A camera quadcopter of up to 160 g lands at up to 1 m/s on two skids, one on each side, with its camera hanging between them; 100,000 are needed a year. From the floor under the craft's centre, each side of the belly has two round-ended recesses, 20.9 x 10.2 mm and 1.2 mm deep with their floors at 53.5 mm, lying along the diagonals and centred 33.2 mm out and 32.8 mm to front and rear. Each takes two 1.4 mm screws, at 29.6 mm out by 29.1 mm along and at 36.6 by 36.2 mm, and the space within 30 mm of the centre line must stay free below 39 mm.

Each skid has to reach from two recesses to the floor and give a little on landing. An open loop does both: two curved legs and a bar, moulded in polypropylene, which flexes without cracking.

The legs swing outward as they go down, so the bar lies 44 mm from the centre line and leaves the camera's space free. Square to their broad faces, their thickness grows from 2.4 mm at the top, where they measure 3.0 mm straight outward, to 4.2 mm at the bar. Front and rear are mirror images, so the same piece, turned half round, fits the other side and one mould is enough.

The pads fill the recesses with 0.1 mm to spare all round, so the recess takes side loads and the screws mainly hold the pads up. They are 1.5 mm thick and have 1.6 mm holes.

Two small feet, 8.5 mm long, stand 0.8 mm below the bar at 27.3 mm to front and rear, so the craft rests on four defined places. The mould opens sideways, with one slide for the pads.

The part in CadQuery (millimetres):

```python
"""Skid, as it stands on the craft's left side. The front faces -y, and x runs outward from the centre line.
Heights are measured from the seam between the craft's two shells, 63.5 mm above the floor."""

import math
import cadquery as cq

SEAM = 63.5  # above the floor
ARM_ANGLES = (315, 45)  # front left, rear left
BELLY = -11.2
CLEAR_D = 1.6
SKID_X, PAD_SINK, PAD_T, PAD_W = 44, 1.2, 1.5, 10
PAD_FROM, PAD_TO, PAD_OFF = 36.3, 57, 0.3
SKID_SCREWS = (41.5, 51.5)
SKID_ROWS = [  # inner edge x, y, z; outer edge x, y, z; thickness along x
    (30, 22.5, BELLY - 0.05, 41.6, 37.6, BELLY - 0.05, 3.0),
    (30.8, 23.4, -14.5, 41.8, 38.2, -14.5, 3.0),
    (34.5, 27.5, -18.5, 42.3, 39, -18.5, 3.2),
    (38.3, 31.5, -25.5, 43.2, 39.8, -25.5, 3.6),
    (41, 33.3, -33.5, 44, 40.2, -33.5, 3.9),
    (43.2, 34, -45.5, 44.3, 40.3, -45.5, 4.1),
    (SKID_X, 34, -54.5, SKID_X, 39.9, -54.5, 4.2),
    (SKID_X, 33.3, -57.5, SKID_X, 38, -60.5, 4.2),
    (SKID_X, 31, -58.7, SKID_X, 32, -62.7, 4.2),
    (SKID_X, 22, -58.9, SKID_X, 22, -62.7, 4.2),
    (SKID_X, 0, -58.9, SKID_X, 0, -62.7, 4.2),
]
FOOT_Y, FOOT_L, FOOT_W = 27.3, 8.5, 3.4


def tan(degrees):
    return math.tan(math.radians(degrees))


def turned(point, degrees):
    """A point of an arm, (along, across), in the craft's frame."""
    c, s = math.cos(math.radians(degrees)), math.sin(math.radians(degrees))
    return (point[0] * c - point[1] * s, point[0] * s + point[1] * c)


def between(rows, at):
    """The row at that place, on curves that pass through the given rows and never overshoot them."""
    k = min(max(sum(r[0] <= at for r in rows) - 1, 0), len(rows) - 2)
    rates = [[(v - u) / (b[0] - a[0]) for u, v in zip(a, b)] for a, b in zip(rows, rows[1:])]
    slopes = [rates[0], *([2 * p * q / (p + q) if p * q > 0 else 0 for p, q in zip(a, b)] for a, b in zip(rates, rates[1:])), rates[-1]]
    h = rows[k + 1][0] - rows[k][0]
    t = (at - rows[k][0]) / h
    return [(1 + 2 * t) * (1 - t) ** 2 * a + t * (1 - t) ** 2 * h * p + t * t * (3 - 2 * t) * b + t * t * (t - 1) * h * q
            for a, b, p, q in zip(rows[k], rows[k + 1], slopes[k], slopes[k + 1])]


def steps(start, end, count):
    return [start + (end - start) * k / count for k in range(count + 1)]


def skid_pad(angle):
    """A skid pad, a little toward its side of the craft."""
    return (
        cq.Workplane("XY", origin=(0, 0, BELLY - 2))
        .center((PAD_FROM + PAD_TO) / 2, pad_side(angle) * PAD_OFF)
        .slot2D(PAD_TO - PAD_FROM, PAD_W)
        .extrude(PAD_SINK + 2)
        .rotate((0, 0, 0), (0, 0, 1), angle)
    )


def pad_side(angle):
    return 1 if angle == 315 else -1


PAD_SCREWS = [turned((u, pad_side(a) * PAD_OFF), a) for a in ARM_ANGLES for u in SKID_SCREWS]


def oval(centre, long, short, full=2.0):
    """A closed section from its two half axes, which needn't be square to each other."""
    swell = lambda v: math.copysign(abs(round(v, 9)) ** (2 / full), v)
    turns = steps(math.pi / 4, 2.25 * math.pi, 16)
    points = [centre + long * swell(math.cos(t)) + short * swell(math.sin(t)) for t in turns]
    way = lambda t: (short * math.cos(t) - long * math.sin(t)) * (math.pi / 8)
    hair = 0.005  # a corner too slight to see, which keeps a loft from twisting
    return cq.Wire.assembleEdges([
        cq.Edge.makeSpline(points[k:k + 5], tangents=[way(turns[k] + hair), way(turns[k + 4] - hair)],
                           parameters=[0, 1, 2, 3, 4], scale=False)
        for k in range(0, 16, 4)
    ])


def skid_rows():
    """The skid's sections at even steps, from the rear pad round to the front one."""
    rows = SKID_ROWS + [(a, -b, c, d, -e, f, t) for a, b, c, d, e, f, t in SKID_ROWS[-2::-1]]
    run = [0]
    for a, b in zip(rows, rows[1:]):
        run.append(run[-1] + math.dist(a[3:6], b[3:6]))
    return [between([(s, *row) for s, row in zip(run, rows)], s)[1:] for s in steps(0, run[-1], 64)]


# The skid pads' lower face, which leans for draft
pad_underside = cq.Plane(origin=(33, 0, BELLY + PAD_SINK - PAD_T), xDir=(0, 1, 0), normal=(tan(0.6), 0, 1))

rings = []
for r in skid_rows():
    inner, outer = cq.Vector(*r[:3]), cq.Vector(*r[3:6])
    rings.append(oval((inner + outer) * 0.5, (outer - inner) * 0.5, cq.Vector(r[6] / 2, 0, 0), 2.15))

pads = skid_pad(ARM_ANGLES[0]).union(skid_pad(ARM_ANGLES[1]))
pads = pads.cut(cq.Workplane(pad_underside).rect(200, 200).extrude(-10))

feet = (
    cq.Workplane(cq.Plane(origin=(SKID_X, 0, 2.2 - SEAM), xDir=(1, 0, 0), normal=(0, 0, -1)))
    .pushPoints([(0, FOOT_Y), (0, -FOOT_Y)])
    .rect(FOOT_W, FOOT_L)
    .extrude(2.2, taper=5)
)

screws = (
    cq.Workplane("XY", origin=(0, 0, BELLY - 0.8))
    .pushPoints(PAD_SCREWS)
    .circle(CLEAR_D / 2)
    .extrude(2.8)
)

result = pads.union(cq.Workplane(obj=cq.Solid.makeLoft(rings))).union(feet).cut(screws)
```
